The upper arm of a robot's swinging door turns on a small ball bearing. What is missing is the part that holds this bearing to the arm.

- Bearing: sealed, 8 x 19 x 6 mm. Its outer ring must sit without play and be trapped against the arm.
- Arm: 2.28 mm steel with a 15.5 mm centre hole, three 3.2 mm holes on 17 mm radius at 90, 210 and 330 degrees, and two more at 30 and 150 degrees. The arm is 48 mm across there.
- The pivot screw's head, 13 mm across, bears on the bearing's inner ring from the side away from the arm and must turn free.
- Free height from the arm to the compartment below: 16 mm.
- Radial load 30 N, a quarter turn at a time, indoors.
- Quantity: 3,000 a year.

A cup that closes the bearing in against the arm needs no retaining ring. At 3,000 a year I mould it in acetal, which is tough enough for self-tapping screws and machines cleanly.

The cup is 48 mm across, like the arm, and 8 mm high: 6 mm for the bearing and a 2 mm floor. A 16 mm hole in the floor holds the outer ring back and lets the 13 mm screw head through to the inner one.

A solid disc of that height would sink and pull the seat out of round. I hollow it, leaving a 2 mm rim, a 2 mm wall round the bearing and small posts for screws and pegs. The seat is still moulded undersize and then bored, because moulding alone would not hold a fit without play. A plain 19 mm bore is not tight enough: the bearing's outer ring is 18.991 to 19 mm across, so even an exact bore would leave it up to 0.009 mm loose. The seat is drawn at 18.94 mm and bored to 18.92 to 18.96 mm instead, which grips the ring by 0.03 to 0.08 mm. A 0.4 mm lead-in starts the bearing.

Two pegs, 2 mm long, locate the cup in the arm and end inside its thickness. Three 2.3 mm holes take 2.9 mm tapping screws.

CAD program (OpenSCAD, mm):

```openscad
// Door hub, drawn upside down: z = 0 is the face that lies on the arm, and in use the cup hangs below it.

$fn = 96;

DRAFT = 1;
BEARING_D = 19;
BEARING_W = 6;
SEAT_LEAD = 0.4;
HUB_H = 8;
HUB_SCREW_R = 17;
eps = 0.01;

function polar(r, angle) = [r * cos(angle), r * sin(angle)];

HUB_SCREWS = [for (a = [90, 210, 330]) polar(HUB_SCREW_R, a)];
HUB_PEGS = [for (a = [30, 150]) polar(HUB_SCREW_R, a)];

seat = BEARING_D - 0.06;  // a light press fit, bored to 18.92 to 18.96

// A boss or core pin along z that is d across at z = 0 and grows by its draft.
module peg(d, length, draft = DRAFT) {
    cylinder(h = length, r1 = d / 2, r2 = d / 2 + length * tan(draft));
}

// A locating pin that stands out 2 below z = 0 and is rooted in its boss.
module pin() {
    rotate_extrude()
        polygon([[0, -2], [1.4, -2], [1.5, 0], [1.5, 1], [0, 1]]);
}

// A cup that shuts a bearing in against the arm, which three screws and two pegs hold. The seat is moulded small and bored.
module bearing_hub(rim, room, seat, draft = 0) {
    difference() {
        union() {
            difference() {
                cylinder(h = HUB_H, r1 = rim, r2 = rim - HUB_H * tan(draft));
                translate([0, 0, -eps])
                    cylinder(h = BEARING_W + eps, r1 = room + 0.15 * eps / BEARING_W, r2 = room - 0.15);
            }
            peg(BEARING_D + 4, BEARING_W + eps, 1.5);
            for (p = HUB_SCREWS)
                translate(p) peg(6.4, BEARING_W + eps, 1.5);
            for (p = HUB_PEGS)
                translate(p) {
                    peg(3, BEARING_W + eps, 1.5);
                    pin();
                }
        }
        translate([0, 0, -eps]) {
            cylinder(h = BEARING_W + eps, d = seat);
            cylinder(h = SEAT_LEAD + eps, r1 = seat / 2 + SEAT_LEAD + eps, r2 = seat / 2);
            cylinder(h = HUB_H + 2 * eps, r = 8);
            for (p = HUB_SCREWS)
                translate(p) cylinder(h = HUB_H + 2 * eps, d = 2.3);
        }
    }
}

bearing_hub(24, 22, seat, DRAFT);
```
